Background: a chain wheel charges a breaker's springs by turning the cam shaft one way. When the springs are released, the shaft must run ahead of the wheel. This part carries the wheel and takes the pawl.

Distances are along the shaft, from the face of the disc that carries the pawl:
- Hardened running sleeve, 30 mm across, from 0 to 26; another piece closes the far end.
- Pawl: 6 mm wide, from 0.2 to 6.2. Its nose has a radial face that reaches in to 23.5 mm from the axis.
- Chain wheel: 7.2 mm thick, centred at 13. Its bore is 40 mm with two flats 37 mm apart.
- Torque: 34 N m to charge; the motor can give 120 N m at its peak.
- The drive turns counter-clockwise, seen from the chain wheel toward the disc, at 27° per second, and no more than 2 s may be lost before the pawl engages.
- 1,000 a year

Twelve saw teeth cost at most 30° of idle turn, or 1.1 s. Their faces are radial, like the pawl's nose, so the load doesn't push the pawl out. Their sloping backs let it ride over when the shaft runs ahead.

The teeth reach from 20.5 to 26 mm, so the pawl bears over 2.5 × 6 mm. At 120 N m it presses with about 4,850 N, or 323 MPa. Repeated blows at that pressure call for a hard surface: 16MnCr5, turned, with teeth and flats milled, then case-hardened. Tooth roots get a 1.6 mm radius.

The toothed part is 9.2 mm long and ends as a shoulder that places the chain wheel. The wheel is pressed onto a 40.04 mm seat whose two flats carry the torque.

The 30.05 mm bore is ground to run on the sleeve. The total length of 25.6 mm leaves 0.4 mm of end float.

CAD program (OpenSCAD, mm):

```openscad
// Ratchet hub. z = 0 is its toothed end, 0.2 mm from the disc's face; z runs toward the chain wheel.

$fn = 96;

PLAY = 0.2;
RUN = 0.05;
TIGHT = 0.04;
JOURNAL_L = 26;
CHAIN_X = -134;
CHAIN_PITCH = 12.7;
CHAIN_CENTRES = 142.3;
WHEEL_TEETH = 29;
PINION_TEETH = 13;
SPROCKET_T = 7.2;
CHAIN_ANGLE = -81;
WHEEL_R = CHAIN_PITCH / 2 / sin(180 / WHEEL_TEETH);
PINION_R = CHAIN_PITCH / 2 / sin(180 / PINION_TEETH);
CHAIN_LEAN = asin((WHEEL_R - PINION_R) / CHAIN_CENTRES);
DISC_X = -157;
DISC_T = 10;
RATCHET_R = 26;
RATCHET_ROOT = 20.5;
RATCHET_TEETH = 12;
PAWL_TIP = 45;
MILLED_R = 1.6;

RATCHET_X = DISC_X + DISC_T + PLAY;
RATCHET_T = CHAIN_X - SPROCKET_T / 2 - RATCHET_X;
WHEEL_ANGLE = CHAIN_ANGLE + 90 - CHAIN_LEAN;  // a roller's seat lies where the chain leaves

eps = 0.01;

function polar(r, angle) = r * [cos(angle), sin(angle)];

// Round with two flats.
module wheel_seat(over = 0) {
    intersection() {
        circle(20 + over / 2);
        square([37, 50], center = true);
    }
}

// Saw teeth with rounded roots.
module ratchet() {
    teeth = [
        for (k = [0 : RATCHET_TEETH - 1], r = [RATCHET_R, RATCHET_ROOT])
            polar(r, PAWL_TIP - WHEEL_ANGLE + k * 360 / RATCHET_TEETH)
    ];
    offset(r = -MILLED_R) offset(delta = MILLED_R) polygon(teeth);
}

module hub() {
    difference() {
        union() {
            linear_extrude(RATCHET_T) ratchet();
            linear_extrude(JOURNAL_L - 2 * PLAY) wheel_seat(TIGHT);
        }
        translate([0, 0, -eps])
            cylinder(d = 30 + RUN, h = JOURNAL_L + eps);
    }
}

hub();
```
